- In a lathe turret's lock cylinder, this ring catches part of the oil's force and pulls the main shaft rearward with it: 29 kN at 49 bar.
- It sits on the shaft's 80 mm seat. The datum is the shoulder in front of that seat, 88 across. Ahead of it the shaft is 90 across and sealed.
- A tapered bearing's inner ring stands 16 behind the shoulder. A nut clamps bearing and ring against the shoulder with 50 kN.
- Around it stands a fixed ring that fills the 150 cylinder. Its bore will be matched to this part, and holds a PTFE glide seal centred 9.5 behind the datum. This part is pushed into it from behind.
- Shaft and ring turn at up to 500°/s when the turret indexes.
- No oil may pass along the shaft.
- 200 a year.

The pull decides the diameter. The shaft is already sealed at 90 mm, so only the area outside that counts: π/4 × (125² − 90²) × 4.9 = 29.0 kN. The rim is therefore 125.

On the ring itself the oil acts down to the 80 seat and pushes with π/4 × (125² − 80²) × 4.9 = 35.5 kN. The nut's 50 kN is greater, so the ring stays against its shoulder.

It is 16 thick, to fill the space between shoulder and bearing, and both faces are ground because the bearing is clamped through them. An O-ring groove in the bore stops oil along the shaft.

The rim slides in a PTFE seal at π × 0.125 × 500/360 = 0.55 m/s. It is nitrided and ground for that, which 42CrMo4 suits. The first 3 mm taper from 123 to 125, so that the ring opens the seal gently as it goes in. All of it is round, hence turned.

The part in CadQuery (millimetres):

```python
"""Reaction ring."""

import cadquery as cq

RUN = 0.05
GROOVE_DEEP = 3
GROOVE_WIDE = 4.8
REACTION_D = 125
REACTION_Y = 230
REACTION_T = 16
REACTION_SEAL_Y = 238
B30216 = (80, 140, 28.25, 26, 22, 14.1, 21)


def seal_groove(d, z, way, deep=GROOVE_DEEP, wide=GROOVE_WIDE):
    """An O-ring's groove in a bore (way 1) or on a shaft (-1)."""
    floor, mouth = d + 2 * way * deep, d - way
    return (
        cq.Workplane("XY", origin=(0, 0, z - wide / 2))
        .circle(max(floor, mouth) / 2)
        .circle(min(floor, mouth) / 2)
        .extrude(wide)
    )


hole = B30216[0] + RUN
ring = (
    cq.Workplane("XZ")
    .polyline([
        (hole / 2, 1),
        (hole / 2 + 1, 0),
        (REACTION_D / 2 - 1, 0),
        (REACTION_D / 2, 3),
        (REACTION_D / 2, REACTION_T - 0.5),
        (REACTION_D / 2 - 0.5, REACTION_T),
        (hole / 2, REACTION_T),
    ])
    .close()
    .revolve(360, (0, 0, 0), (0, 1, 0))
    .cut(seal_groove(B30216[0], REACTION_SEAL_Y - REACTION_Y, 1))
)

result = ring
```
